Please design the nut that holds a valve's handwheel down. The wheel's hub is a flat iron face, about 43 mm across. Through it comes a brass sleeve threaded M27x1.5, right hand, which ends 9 mm above the hub, its last 1 mm chamfered and its first 1.5 mm undercut. An 18 mm stem rises out of the sleeve, so the nut must be open right through.

It is tightened once to 40 Nm with thread lock and comes off only for repair, with an ordinary spanner. The wheel's torque goes through flats elsewhere, so the nut only clamps. It stands in the open. We build 6,000 valves a year, with one nut in each.

The nut only clamps: 40 Nm on M27 gives about 40 / (0.2 × 0.027) = 7.4 kN, which is light for this thread. That allows a thin nut in free-cutting steel, chosen because it bores and threads quickly, and painted against rust.

I saw it from 36 mm hexagon bar, so the spanner flats need no milling. The slices are faced and chamfered on both sides, then bored and threaded right through, which leaves the stem free to rise. Across the flats there is 4.5 mm of steel outside the thread.

At 8 mm high it has just over five turns of thread and leaves the sleeve 1 mm proud. About four turns engage above the sleeve's undercut. The 30° corner chamfers keep sharp points away from hands on the wheel.

CAD program (build123d, mm):

```python
"""Wheel nut."""

from math import radians, tan
from build123d import *

LOCK_D = 27
LOCK_AF = 36
LOCK_H = 8


def turned(points):
    """A solid of revolution from its half section in the XZ plane; a third number rounds that corner."""
    with BuildPart() as solid:
        with BuildSketch(Plane.XZ) as half:
            Polygon(*[point[:2] for point in points], align=None)
            for x, z, radius in (point for point in points if len(point) == 3):
                fillet(half.vertices().sort_by_distance((x, z))[0], radius)
        revolve()
    return solid.part


def hexagon(flats, height):
    """A hexagon on z = 0, its corners chamfered at 30 degrees."""
    r, out = flats / 2, flats / 10
    drop = out * tan(radians(30))
    with BuildPart() as solid:
        with BuildSketch():
            RegularPolygon(r, 6, major_radius=False)
        extrude(amount=height)
        add(turned([(0, 0), (r, 0), (r + out, drop), (r + out, height - drop), (r, height), (0, height)]), mode=Mode.INTERSECT)
    return solid.part


with BuildPart() as nut:
    add(hexagon(LOCK_AF, LOCK_H))
    Hole(LOCK_D / 2)

result = nut.part
```
